This part, 150 a year, holds spindle and motor of a robot-carried plasma head, so it must be light; x is right, y back, z up from the spindle axis at its underside. A fixed tube enters from the deck at z 77 (34 mm pilot, four M3 on a 42 mm circle), a hub of 63 mm turns round it up to z 30 with a 6 mm belt from z 15.5, and a 48 mm motor cup at y −54, down to z 28, turns to tension the belt and must then lock. It takes four M5 at y 30 (x ±22, z 39 and 69), two M10 × 1 brush holders at z 7.5, seated 42 mm out and 18° forward of sideways, an M8 sensor at x 23.5 with its face at z 32, and from below M3 screws at (−29, −54), (0, −83) for a 3 mm belt cover and, through that cover, at (30, −50.5), (30, −57) for a strut block with 2 mm dowels at (30, −46), (26.3, −66.3). The arc's current returns through the housing, so an M4 earth screw sits in the deck at (−26, −27). A sheet cover slips over the 66 mm wide deck down to z 67, held by an M3 screw on each side at y −20, z 72.

Belt tension and spindle alignment both depend on two parallel bores, so I mill one block of 6061 and bore both seats in the set-up that faces the deck. The block is 66 mm wide round the motor and swells to 85 mm round the hub.

The belt room is open below. Round the hub it is 71 mm wide, which leaves 4 mm beside the 63 mm flange for a new belt to pass, and a 7 mm wall outside. Above the hub the metal stays solid, so the tube's pilot has a 45 mm long bore.

The cup needs no separate clamp ring. A level slit of 1.5 mm and an upright one of 1 mm free the front of its bore, and one M4 screw across the upright slit closes it. The brush holders get flat spot faces, because the wall there is round. The sensor's thread is only 15 mm long at the bottom of a clearance hole, and a side screw locks it. The rear is cut flat at y 30 above z 29 for the mounting joint.

The model, in build123d:

```python
"""Housing, its origin on the spindle axis at its underside. Levels (_Z, VANE_TOP and the z of MOUNT_BOLTS) count from the nozzle's tip, 175 mm lower; at() turns them into the part's z."""

import math
from build123d import *

LEAD = 0.5  # lead-in chamfer
PITCH = {2.5: 0.45, 3: 0.5, 4: 0.7, 5: 0.8, 6: 1, 8: 1.25}
CLEAR = {2.5: 2.9, 3: 3.4, 4: 4.5, 5: 5.5, 6: 6.6, 8: 9}
HUB_RIM_D = 63
VANE_D = 54
VANE_TOP = 205
PILOT_D = 34
TUBE_BOLT_R = 21
TUBE_BOLTS = [(a * TUBE_BOLT_R / math.sqrt(2), b * TUBE_BOLT_R / math.sqrt(2)) for a, b in ((1, 1), (-1, 1), (-1, -1), (1, -1))]
HOUSING_Z = 175
SHOULDER_Z = 242
DECK_Z = 252
HOUSING_W, BULGE_D, WAIST_R, MOTOR_Y = 66, 85, 11, -54
ROOM_Z, ROOM_R, ROOM_FRONT_R, CUP_D = 202, 35, 25, 48  # belt room and motor seat
RIM_ROOM_D = HUB_RIM_D + 8  # for a change the belt passes between the hub's flange and this wall
VANE_ROOM_D, SENSOR_Z = VANE_D + 3, VANE_TOP + 2
SLIT_Z, SLIT_H, SLIT_Y, SLIT_W = 220.5, 1.5, -50, 1
PINCH_Y, PINCH_Z, PINCH_SEAT, PINCH_SINK, PINCH_END, PINCH_EXIT = -81.5, 228.5, -12, 7.5, 13.5, 5.5
BRUSH_ANGLE, BRUSH_Z, BRUSH_SEAT, BRUSH_SPOT, BRUSH_THREAD = 18, 182.5, 42, 12.5, 10
SENSOR_X = 23.5
SENSOR_D = 8
SENSOR_TAP = 15
SENSOR_HOLE = 8.2
SENSOR_SCREW_Z = 226
SENSOR_SINK = 7
EARTH_AT = (-26, -27)  # masked when the housing is anodised, like its threads
DECK_TAP = 9
BELT_COVER_TAP = 8
MOUNT_TAP = 11.5
COVER_TAP = 6
MOUNT_Y = 30
MOUNT_FACE = 50
MOUNT_Z = 204
MOUNT_BOLTS = [(x, z) for x in (-22, 22) for z in (214, 244)]
COVER_Y = (-20, 35)
COVER_LOW_Z = (247, 254)
BELT_COVER_T = 3
BELT_COVER_BOLTS = [(29 * math.sin(math.radians(a)), MOTOR_Y - 29 * math.cos(math.radians(a))) for a in (-90, 0)]  # on the right the strut block's screws hold it
STAY_PIN = 2
STAY_PIN_L = 12
STAY_PIN_DEPTH = 4
STAY_SCREWS, STAY_PINS = [(30, -50.5), (30, -57)], [(30, -46), (26.3, -66.3)]  # x and y, into the housing's wall, the pins 1.5 d or more from both its faces
STAY_PIN_HOLE = STAY_PIN_L - STAY_PIN_DEPTH - BELT_COVER_T + LEAD
ON = (Align.CENTER, Align.CENTER, Align.MIN)
UNDER = (Align.CENTER, Align.CENTER, Align.MAX)


def facing(way, *points):
    """Places on a face that looks along `way`."""
    return Locations(*[Location(Plane(p, z_dir=way)) for p in points])


def drill(d, depth):
    Cylinder(d / 2, depth, align=UNDER, mode=Mode.SUBTRACT)


def drilled_depth(size, depth):
    return depth + 2 * PITCH[size]


def tap(size, depth):
    """A blind thread with its core hole."""
    drill(size, depth)
    drill(size - PITCH[size], drilled_depth(size, depth))


def ream(d, depth):
    """A blind dowel hole with its core hole."""
    drill(d, depth)
    drill(d - 0.2, depth + 1)


def lead_in(d):
    Cone(d / 2, d / 2 + LEAD, LEAD, align=UNDER, mode=Mode.SUBTRACT)


def nose_outline(r, back):
    """Round about the motor, with straight flanks as far as y = back."""
    with BuildSketch() as outline:
        with BuildLine():
            Polyline((-r, MOTOR_Y), (-r, back), (r, back), (r, MOTOR_Y))
            ThreePointArc((r, MOTOR_Y), (0, MOTOR_Y - r), (-r, MOTOR_Y))
        make_face()
    return outline.sketch


def housing_outline():
    with BuildSketch() as outline:
        add(nose_outline(HOUSING_W / 2, 0))
        Circle(BULGE_D / 2)
        fillet([v for v in outline.vertices() if abs(abs(v.X) - HOUSING_W / 2) < 0.01 and MOTOR_Y + 1 < v.Y < 0], WAIST_R)
    return outline.sketch


def belt_loop(big, small, span):
    """The outline round a circle on the origin and a smaller one `span` toward -y."""
    lean = math.asin((big - small) / span)
    c, s = math.cos(lean), math.sin(lean)
    with BuildSketch() as loop:
        with BuildLine():
            ThreePointArc((big * c, -big * s), (0, big), (-big * c, -big * s))
            Line((-big * c, -big * s), (-small * c, -span - small * s))
            ThreePointArc((-small * c, -span - small * s), (0, -span - small), (small * c, -span - small * s))
            Line((small * c, -span - small * s), (big * c, -big * s))
        make_face()
    return loop.sketch


def radial(angle, r, z):
    """A place whose z axis points away from the spindle."""
    return Rot(0, 0, angle) * Pos(r, 0, z) * Rot(0, 90, 0)


BRUSH_ANGLES = (-BRUSH_ANGLE, 180 + BRUSH_ANGLE)

def at(z):
    return z - HOUSING_Z

top = at(DECK_Z)
with BuildPart() as housing:
    extrude(housing_outline(), at(SHOULDER_Z))
    extrude(housing_outline() & nose_outline(HOUSING_W / 2, MOUNT_FACE), top)
    with Locations((0, MOUNT_Y, at(MOUNT_Z))):
        Box(BULGE_D, BULGE_D, top, align=(Align.CENTER, Align.MIN, Align.MIN), mode=Mode.SUBTRACT)
    extrude(belt_loop(ROOM_R, ROOM_FRONT_R, -MOTOR_Y), at(ROOM_Z), mode=Mode.SUBTRACT)
    Cylinder(RIM_ROOM_D / 2, at(ROOM_Z), align=ON, mode=Mode.SUBTRACT)
    Cylinder(VANE_ROOM_D / 2, at(SENSOR_Z), align=ON, mode=Mode.SUBTRACT)
    for y, d in ((0, PILOT_D), (MOTOR_Y, CUP_D)):
        with Locations((0, y, top)):
            drill(d, top)
            lead_in(d)
    # the pinch clamp of the eccentric cup
    with Locations((0, SLIT_Y, at(SLIT_Z))):
        Box(BULGE_D, BULGE_D, SLIT_H, align=(Align.CENTER, Align.MAX, Align.MIN), mode=Mode.SUBTRACT)
    with Locations((0, MOTOR_Y, at(SLIT_Z))):
        Box(SLIT_W, BULGE_D, top, align=(Align.CENTER, Align.MAX, Align.MIN), mode=Mode.SUBTRACT)
    with facing((-1, 0, 0), (-HOUSING_W / 2, PINCH_Y, at(PINCH_Z))):
        drill(PINCH_SINK, HOUSING_W / 2 + PINCH_SEAT)
        drill(CLEAR[4], HOUSING_W / 2)
        drill(4, HOUSING_W)
    with facing((1, 0, 0), (HOUSING_W / 2, PINCH_Y, at(PINCH_Z))):
        drill(PINCH_EXIT, HOUSING_W / 2 - PINCH_END)
    for angle in BRUSH_ANGLES:
        with Locations(radial(angle, BRUSH_SEAT, at(BRUSH_Z))):
            Cylinder(BRUSH_SPOT / 2, 5, align=ON, mode=Mode.SUBTRACT)
            drill(BRUSH_THREAD, 12)
    with Locations((SENSOR_X, 0, top)):
        drill(SENSOR_HOLE, DECK_Z - SENSOR_Z - SENSOR_TAP)
        drill(SENSOR_D, top)
    with Locations(radial(0, BULGE_D / 2, at(SENSOR_SCREW_Z))):
        drill(CLEAR[4], SENSOR_SINK)
        drill(4, BULGE_D / 2 - SENSOR_X)
    with Locations(*[(x, y, top) for x, y in TUBE_BOLTS]):
        tap(3, DECK_TAP)
    with Locations((*EARTH_AT, top)):
        tap(4, DECK_TAP)
    with facing((0, 0, -1), *[(x, y, 0) for x, y in BELT_COVER_BOLTS + STAY_SCREWS]):
        tap(3, BELT_COVER_TAP)
    with facing((0, 0, -1), *[(x, y, 0) for x, y in STAY_PINS]):
        ream(STAY_PIN, STAY_PIN_HOLE)
    with facing((0, 1, 0), *[(x, MOUNT_Y, at(z)) for x, z in MOUNT_BOLTS]):
        tap(5, MOUNT_TAP)
    for side in (-1, 1):
        with facing((side, 0, 0), (side * HOUSING_W / 2, COVER_Y[0], at(COVER_LOW_Z[0]))):
            tap(3, COVER_TAP)

result = housing.part
```
